At the tail of a bench pump's motor a fan turns at 2,800 rpm; it needs a cover that keeps fingers out, lets air in from behind and sends it forward along the motor frame, whose fins reach 50 mm radius. Measured from the frame's end face and the shaft axis, the fan is 86 mm across and lies from 29 to 49 mm, the shaft ends at 53 mm, and three lugs of the end shield, one at the top and the others 120° apart, are turned to 102.3 mm diameter with radial M4 threads at 8 mm; the base lies 56 mm below the axis, and the bench bay ends 85 mm behind the face. A rating plate, 24 mm long and 42 mm round the curve, goes on top, the room is dry at 5 to 40 °C, and 3,000 are made a year.

A round cup with one closed end is a natural pressing, and 3,000 a year pay for a punch and die. It is drawn from 0.8 mm DC01 steel, pierced and painted.

The inside is 102.4 mm, which slides over the lugs with 0.1 mm to spare. That is 0.05 mm a side, which a coat of paint would fill, so the inside is masked for 10 mm from the rim. The fins reach 100 mm diameter, so the air that leaves between the lugs runs along them. The rim stands 3 mm behind the frame. At 56 mm long, the cowl leaves 5 mm between the shaft end and the back wall.

The corner has a 16 mm radius, twenty times the sheet, so the metal flows over it without tearing. It still leaves 40 mm of straight side for the rating plate. Seven slots let about 1,800 mm² of air through. They are 5.5 mm wide, too narrow for a finger, and lie in the flat back. Three 4.5 mm holes, 5 mm from the rim, meet the threads of the lugs.

CAD program (CadQuery, mm):

```python
"""Cowl. z = 0 is its rim, 3 mm behind the frame's end face; z points to the rear and y up.
COWL_X and COWL_SCREW_X count from the other end of the frame, 98 mm ahead of that face."""

import cadquery as cq

MOUNT_START = 90
COWL_X, COWL_L, COWL_D, COWL_T, COWL_CORNER, COWL_SCREW_X = 101, 56, 104, 0.8, 16, 106
GRILLE, GRILLE_W = [(-27, 30), (-18, 50), (-9, 60), (0, 64), (9, 60), (18, 50), (27, 30)], 5.5  # place and length of each slot


def cowl_form(inset=0, start=0):
    r, top, corner = COWL_D / 2 - inset, COWL_L - inset, COWL_CORNER - inset
    return (
        cq.Workplane("XZ")
        .moveTo(0, start)
        .lineTo(r, start)
        .lineTo(r, top - corner)
        .tangentArcPoint((r - corner, top), relative=False)
        .lineTo(0, top)
        .close()
        .revolve(360, (0, 0), (0, 1))
    )


part = cowl_form().cut(cowl_form(COWL_T))

for place, length in GRILLE:
    slot = (
        cq.Workplane("XY", origin=(0, place, COWL_L))
        .slot2D(length, GRILLE_W)
        .extrude(-2 * COWL_T)
    )
    part = part.cut(slot)

# the three cowl screws
screw = (
    cq.Workplane("YZ", origin=(COWL_D / 2, 0, COWL_SCREW_X - COWL_X))
    .circle(4.5 / 2)
    .extrude(-3)
)
for k in range(3):
    part = part.cut(screw.rotate((0, 0, 0), (0, 0, 1), MOUNT_START + 120 * k))

result = part
```
